Service staff reach a robot's battery disconnect through an opening in its white tail, and this is the lid for it. The opening is 140 × 264 mm with 24 mm corner radii. Take as datum the plane that touches the tail's outer skin at the opening's middle; the skin curves away behind it by about 4 mm at the middle of each edge. The lid must be flush with that skin. Behind it a frame has two bosses with M4 threads, 123.5 mm above and below the middle, their tops 14 mm behind the plane. Just inside the opening's edge, on a ledge of the frame, lies a foam seal up to 16 mm wide and 4 mm thick, which must be pressed evenly, to 2.85 mm. Water drips on it, and people lean on it. 50 a year.

The outside is curved both ways and the back must be flat for the seal. At 50 a year a printed nylon lid gives both in one piece without a tool. It is painted to match the tail.

The lid is 138 × 262 mm, leaving a 1 mm gap all round. Its front follows the skin. Its rim goes back to a flat face 14 mm behind the datum, 15 mm wide, which lands on the frame's bosses and presses the foam. Inside the rim the lid is hollowed to a 4 mm wall, which saves powder and weight; the deep rim stiffens it against a leaning hand.

Four M4 screws hold the lid, one at the middle of each side. Their button heads sit in 8.4 mm wells, with 4 mm of nylon under them. Nothing stands out of the tail, and short screws do.

Two screws would not press the foam evenly, because they would hold the lid only at the middles of its short sides, 247 mm apart. Soft foam pushes back with about 0.02 N/mm², or 0.6 N/mm on the two 15 mm rims together. With about 10,000 mm⁴ at mid-height and 1700 N/mm² for printed nylon, a steady push would bow the lid by 5 × 0.6 × 247⁴ / (384 × 1700 × 10,000) = 1.7 mm. The foam eases as the lid bows, and the two would settle at about 0.8 mm. That would leave about 0.4 of the 1.15 mm squeeze, and water could get in there. So the lid has two more screws, 61.5 mm to the left and right of the middle. The frame's designer is asked for two more M4 bosses there, 9 mm across and with their tops 14 mm behind the datum like the first two, and the seal's designer for 9.2 mm holes to pass them. With four screws the corners lift most, as they hang on the short rims, 61.5 mm from the end screws. Of the foam's push between an end screw and a side screw, 0.3 × (61.5 + 123.5) = 56 N, about three eighths, or 21 N, bear on the corner. A short rim with the skin beside it has about 2500 mm⁴ and alone would let the corner lift by 21 × 61.5³ / (3 × 1700 × 2500) = 0.4 mm; with the long rim's help and the easing foam it is about 0.3 mm. That leaves over 0.8 of the 1.15 mm squeeze, a fifth of the foam's thickness, which keeps dripping water out.

The part in build123d (millimetres):

```python
"""Hatch lid. Flush with the tail, with a flat rim behind for the seal."""

import functools
import math
from types import SimpleNamespace
from build123d import *

COVER_WALL = 4
SHELL_CONTOURS = [
    (300, -829, 832, 425, 5.7, 7.5, 2.6), (365, -828, 830, 425, 5.7, 7.5, 2.6), (600, -822, 821, 423, 5.6, 7.2, 2.6), (800, -808, 802, 415, 5.4, 6.8, 2.6),
    (950, -780, 774, 401, 5.3, 6.2, 2.6), (1030, -752, 745, 386, 5.2, 5.8, 2.65), (1078, -727, 720, 367, 5.2, 5.5, 2.7), (1099, -712, 702, 346, 5.2, 5.2, 2.7),
    (1106, -690, 690, 326, 5.2, 5, 2.7), (1112, -560, 682, 310, 5, 4.6, 2.7), (1121, -300, 674, 296, 4, 3.8, 2.6), (1129, -130, 664, 280, 3, 3, 2.5),
    (1147, -20, 636, 244, 2.5, 2.5, 2.3), (1176, 80, 580, 186, 2.2, 2.2, 2.2), (1201, 180, 495, 115, 2, 2, 2), (1211, 260, 410, 55, 2, 2, 2), (1213, 320, 350, 11, 2, 2, 2)]
RIDGE, ROOF_FROM = 0.028, 1030  # roof and tail fall away slightly to both sides of the robot's centre line
HATCH_AT = (800, -150, 770)
HATCH_WAY = (1, -0.19, 0.13)
HATCH_SIZE = (140, 264)
HATCH_R = 24
HATCH_GAP = 1
HATCH_LEDGE = 16
HATCH_LID_DEEP = 14
HATCH_FRAME_DEEP = 23
HATCH_GRIP = 4
CLEARANCE = {3: 3.4, 4: 4.5, 5: 5.5, 6: 6.6, 8: 9, 10: 11}
PITCH = {3: 0.5, 4: 0.7, 5: 0.8, 6: 1, 8: 1.25, 10: 1.5, 20: 1.5, 22: 1.5}


def polar(radius, angle):
    return radius * math.cos(math.radians(angle)), radius * math.sin(math.radians(angle))


def circle_of(diameter, count=12, start=0):
    return [polar(diameter / 2, start + 360 * k / count) for k in range(count)]


def hole(at, way, d, depth, tap=False, sink=0, flat=False):
    """A hole that enters at a point and runs along way. A tapped one is drawn at the thread's size; if blind, its tap drill goes three pitches on."""
    return SimpleNamespace(at=Vector(at), way=Vector(way).normalized(), d=d, depth=depth, tap=tap, sink=sink, flat=flat)


def holes_down(spots, z, d, depth, **how):
    return [hole((x, y, z), (0, 0, -1), d, depth, **how) for x, y in spots]


def drill(holes):
    """Takes these holes out of the piece that is being built."""
    cutters = []
    for h in holes:
        r = h.d / 2
        top = [(0, -12), (h.sink / 2 + 0.4, -12), (h.sink / 2 + 0.4, -0.4), (r, h.sink / 2 - r)] if h.sink else [(0, -3), (r, -3)]
        core, further = r - PITCH.get(h.d, 0) / 2, h.depth + 3 * PITCH.get(h.d, 0)
        end = [(r, h.depth), (core, h.depth), (core, further), (0, further + 0.6 * core)] if h.tap == "blind" else [(r, h.depth), (0, h.depth)]
        section = Face(Wire.make_polygon([(u, 0, v) for u, v in top + end]))
        cutters.append(Plane(h.at, z_dir=h.way).location * Solid.revolve(section, 360, Axis.Z))
    add(cutters, mode=Mode.SUBTRACT)


def eased(rows, count):
    """Outlines at close steps, on curves that pass through the given ones and never overshoot them."""
    steps = [math.dist(a[:4], b[:4]) ** 0.5 for a, b in zip(rows, rows[1:])]
    rates = [[(v - u) / h for u, v in zip(a, b)] for a, b, h in zip(rows, rows[1:], steps)]
    slopes = [rates[0], *([2 * p * q / (p + q) if p * q > 0 else 0 for p, q in zip(a, b)] for a, b in zip(rates, rates[1:])), rates[-1]]
    out = []
    for i in range(count):
        s, k = i * sum(steps) / (count - 1), 0
        while k < len(steps) - 1 and s > steps[k]:
            s, k = s - steps[k], k + 1
        t, h = s / steps[k], steps[k]
        out.append([(1 + 2 * t) * (1 - t) ** 2 * a + t * (1 - t) ** 2 * h * p + t * t * (3 - 2 * t) * b + t * t * (t - 1) * h * q
                    for a, b, p, q in zip(rows[k], rows[k + 1], slopes[k], slopes[k + 1])])
    return out


def contour(row, count=48):
    """Points round one level outline: a superellipse."""
    z, front, rear, half, nose, tail, flank = row
    points = []
    for c, s in circle_of(2, count, 180 / count):
        low, high = 0.9, 1.5
        for _ in range(40):
            r = (low + high) / 2
            low, high = (r, high) if abs(r * c) ** (tail if c > 0 else nose) + abs(r * s) ** flank < 1 else (low, r)
        points.append(Vector((front + rear + (rear - front) * r * c) / 2, half * r * s, z))
    return points


def ridged(row):
    """One outline of the shell, with the fall toward both sides."""
    z, front, rear, half, *_ = row
    roof = min(max((z - ROOF_FROM) / 70, 0), 1)
    return [p + Vector(max(2 * p.X - front - rear, 0) / (rear - front) * (1 - roof), 0, roof) * RIDGE * (0.6 * half - abs(p.Y)) for p in contour(row)]


def skin(grid, wall):
    """The solid through these outlines; with a wall, the room inside it."""
    count = len(grid)
    wires = []
    for i, level in enumerate(grid):
        below, above = grid[max(i - 1, 0)], grid[min(i + 1, count - 1)]
        points = [p - (level[(k + 1) % len(level)] - level[k - 1]).cross(above[k] - below[k]).normalized() * wall for k, p in enumerate(level)]
        if i in (0, count - 1):
            points = [Vector(p.X, p.Y, points[0].Z) for p in points]
        wires.append(Wire([Edge.make_spline(points, periodic=True, parameters=list(range(len(points) + 1)))]))
    return Solid.make_loft(wires)


@functools.cache
def shell_body(wall=0):
    return skin([ridged(row) for row in eased(SHELL_CONTOURS, 36)], wall)


HATCH = Plane(HATCH_AT, x_dir=(-HATCH_WAY[1], HATCH_WAY[0], 0), z_dir=HATCH_WAY)


def hatch_outline(grown):
    sharp = Face.make_rect(*(size + 2 * grown for size in HATCH_SIZE))
    return sharp.fillet_2d(HATCH_R + grown, sharp.vertices())


def hatch_prism(grown, low, high=10):
    return Solid.extrude(Pos(0, 0, low) * hatch_outline(grown), (0, 0, high - low))


HATCH_SCREW_X, HATCH_SCREW_Y = ((size - HATCH_LEDGE - HATCH_GAP) / 2 for size in HATCH_SIZE)  # on the middle line of the rim
HATCH_SCREWS = [(0, -HATCH_SCREW_Y), (0, HATCH_SCREW_Y), (-HATCH_SCREW_X, 0), (HATCH_SCREW_X, 0)]  # those at the sides keep the long rims from bowing off the seal


def hatch_skin(wall):
    return HATCH.location.inverse() * shell_body(wall)


with BuildPart() as lid:
    add(hatch_prism(-HATCH_GAP, -HATCH_LID_DEEP) & hatch_skin(0))
    add(hatch_prism(-HATCH_LEDGE, -HATCH_FRAME_DEEP) & hatch_skin(COVER_WALL), mode=Mode.SUBTRACT)
    drill([*holes_down(HATCH_SCREWS, 0, 8.4, HATCH_LID_DEEP - HATCH_GRIP), *holes_down(HATCH_SCREWS, 0, CLEARANCE[4], HATCH_FRAME_DEEP)])

result = lid.part
```
